Two identical posts are needed in each reel, 80,000 a year, on a 1 mm brass plate inside the damp, greased gear case. One is a fixed point for a pawl: its tail, lying 1.4 to 2.4 mm above the plate, comes to rest with its edge 1.6 mm from the post's centre line and then pries on the post with about 15 N. The other anchors the hook of a return spring of 0.3 mm wire, 2.9 mm above the plate, which must not slip off; both stand in a 1.8 mm hole in the plate, over a 2 mm hole in a 0.6 mm ring that they help to hold.

One shape serves both places, which saves a second part and any mix-up at the bench. It is turned from stainless 304, because the spring's groove is an undercut that heading can't form.

The body is 2.5 mm across and 2.5 mm high, so the pawl's whole thickness meets plain cylinder. That diameter leaves 0.35 mm to the waiting pawl. Above it a groove, 1.6 mm across and 0.8 mm wide, takes the spring's hook at 2.9 mm, and a 0.6 mm head of the full 2.5 mm keeps the hook in.

The 1.8 mm tail passes the plate and the ring and is riveted underneath, while the body's shoulder sits on the plate. With 15 N at the top of the pawl, 2.4 mm up, the tail bends to 36 N mm / 0.57 mm³ = 63 MPa, which 304 bears easily.

The model, in OpenSCAD:

```openscad
// Trip post.

$fn = 96;

RIVET_H = 0.6;  // height of a riveted head
HALF = 17.5;  // half the room between the reel's two side rings (not the ring under the plate); each X is measured from midway between them
RING_T = 1.2;
RING_X = HALF + RING_T;
PLATE_T = 1;
PLATE_X = RING_X + PLATE_T;
DRUM_T = 0.6;
TRIP_POST_D = 2.5;
TRIP_POST_TAIL = 1.8;
HOOK_D = 1.6;
HOOK_X = 22.6;
HOOK_W = 0.8;

grip = PLATE_T + DRUM_T;
hook_z = HOOK_X - HOOK_W / 2 - PLATE_X;

module post() {
    rotate_extrude()
        polygon([
            [0, -grip - RIVET_H],
            [1.5 * TRIP_POST_TAIL / 2, -grip - RIVET_H],
            [1.5 * TRIP_POST_TAIL / 2, -grip],
            [TRIP_POST_TAIL / 2, -grip],
            [TRIP_POST_TAIL / 2, 0],
            [TRIP_POST_D / 2, 0],
            [TRIP_POST_D / 2, hook_z],
            [HOOK_D / 2, hook_z],
            [HOOK_D / 2, hook_z + HOOK_W],
            [TRIP_POST_D / 2, hook_z + HOOK_W],
            [TRIP_POST_D / 2, hook_z + HOOK_W + RIVET_H],
            [0, hook_z + HOOK_W + RIVET_H]
        ]);
}

post();
```
